Two folding blades of a drone's propeller pivot between a hub and this part, which closes the top. Datum: the rotor axis, y along the hub.

- The hub's middle block, 26 mm in x and 48 mm in y, supports this part. Four M4 screws pass through at x = ±9, y = ±12.
- At y = ±37 an M6 screw clamps a 10 mm pivot sleeve between hub and this part.
- Each blade pulls outward with 2.7 kN, shared about equally by hub and this part. Its root, 25 mm across, also presses upward with about 300 N.
- An M5 screw on the axis below, with an 8.5 mm head, must stay within reach.
- Rain and grit, −20 to 50 °C.
- Needed: 900 a year.

The part ties two pivots together in one plane, so a flat plate cut by laser does the job. I take 7075 at 3.42 mm, because the ends overhang the block.

The upward press of 300 N lifts the plate off the block, so the M4 screws hold it down, 25 mm inward of the pivot. Between and beside their holes 21 mm of width remains. If the M6 screw passed none of the press on to the hub, that would give 7,500 / 41 = 183 MPa. The plate's half of the blade's pull, 1.35 kN, adds 22 MPa at the weakest section, through the centre hole, where 62 mm² remains. Even added up, 205 MPa, they stay below half of the 460 MPa or so at which 7075-T6 yields.

The outline is 98 mm long, 30 mm wide at the middle and rounded at the ends, so it covers most of each blade root. The pivot holes are 6.2 mm, a close fit on the M6 screws. A 12 mm hole in the centre lets a key reach the M5 screw. Four more 5 mm holes lie at x = ±6, y = ±20.

The model, in CadQuery:

```python
"""Hub plate."""

import cadquery as cq

M4 = 4
CLEAR = {3: 3.4, 4: 4.5, 5: 5.5, 6: 6.6}
BLADE_R = 37
HUB_END = 12
HUB_WAIST = 15
HUB_PLATE_T = 3.42
HUB_BLOCK = (26, 48)
HUB_SCREWS = [(x, y) for x in (-9, 9) for y in (-12, 12)]  # four M4 on a 30 circle
HUB_HOLE_Y, HUB_HOLE_D = 20, 5
BLADE_SLEEVE_BORE = 6.2


def hub_plan():
    waist, end = HUB_BLOCK[1] / 2 - 4, BLADE_R + HUB_END
    half = [(HUB_END - 1, -end), (HUB_WAIST, -waist), (HUB_WAIST, waist), (HUB_END - 1, end)]
    return half + [(-x, -y) for x, y in half]


BLADE_PINS = [(0, BLADE_R), (0, -BLADE_R)]
HUB_HOLES = [(x, y) for x in (-6, 6) for y in (-HUB_HOLE_Y, HUB_HOLE_Y)]

plate = (
    cq.Workplane("XY")
    .polyline(hub_plan())
    .close()
    .extrude(HUB_PLATE_T)
    .edges("|Z and (>X or <X)")
    .fillet(30)
    .edges("|Z and (>Y or <Y)")
    .fillet(HUB_END - 0.5)
)

for places, d in (([(0, 0)], 12), (HUB_SCREWS, CLEAR[M4]), (BLADE_PINS, BLADE_SLEEVE_BORE), (HUB_HOLES, HUB_HOLE_D)):
    plate = plate.faces(">Z").workplane(origin=(0, 0, HUB_PLATE_T)).pushPoints(places).hole(d)

result = plate
```
